Some plants use M8 proximity switches in a gripper whose switch holders are bored for M12. This part makes up the difference.

The holder is a split aluminium clamp, 12 mm thick, with a 12 mm bore and a 0.8 mm slit on one side, closed by one M2.5 screw. That single screw has to hold both the new part and the switch.

- Hold a switch with an 8 mm threaded body, without damaging its thread.
- Let the switch slide for setting while the screw is loose.
- Stay within the holder's thickness.
- Stand 5 to 60 °C and traces of grease.
- 1,200 a year, two in each gripper.

One screw must clamp through this part onto the switch, so the sleeve has to close as easily as the holder does. A slit 1 mm wide runs along its whole length and lets the 2 mm wall bend inward.

Acetal suits this: it is springy, stands grease, and is softer than the switch's metal thread. It also turns cleanly, so the sleeve is made from rod and slit on the mill, with no mould.

The outside is 11.98 mm, a sliding fit in the 12 mm bore, and the inside is 8 mm. At 10 mm long it stays inside the 12 mm holder. One outer edge is chamfered by 0.3 mm to start it into the bore.

The part in build123d (millimetres):

```python
"""Reducing sleeve."""

from build123d import *

EDGE = 0.3  # broken edges and lead-ins
SLEEVE_D = 11.98
SLEEVE_ID = 8
SLEEVE_L = 10
SLEEVE_SLIT = 1
UP = (Align.CENTER, Align.CENTER, Align.MIN)
DOWN = (Align.CENTER, Align.CENTER, Align.MAX)


def hole(d, depth, lead=0.0):
    """A hole at each current location; its mouth is chamfered only if a lead is given."""
    Cylinder(d / 2, depth, align=DOWN, mode=Mode.SUBTRACT)
    if lead:
        Cone(d / 2, d / 2 + lead, lead, align=DOWN, mode=Mode.SUBTRACT)


with BuildPart() as sleeve:
    Cylinder(SLEEVE_D / 2, SLEEVE_L, align=UP)
    chamfer(sleeve.faces().sort_by(Axis.Z)[-1].edges(), EDGE)
    with Locations((0, 0, SLEEVE_L)):
        hole(SLEEVE_ID, SLEEVE_L)
    Box(SLEEVE_D, SLEEVE_SLIT, SLEEVE_L, align=(Align.MIN, Align.CENTER, Align.MIN), mode=Mode.SUBTRACT)

result = sleeve.part
```
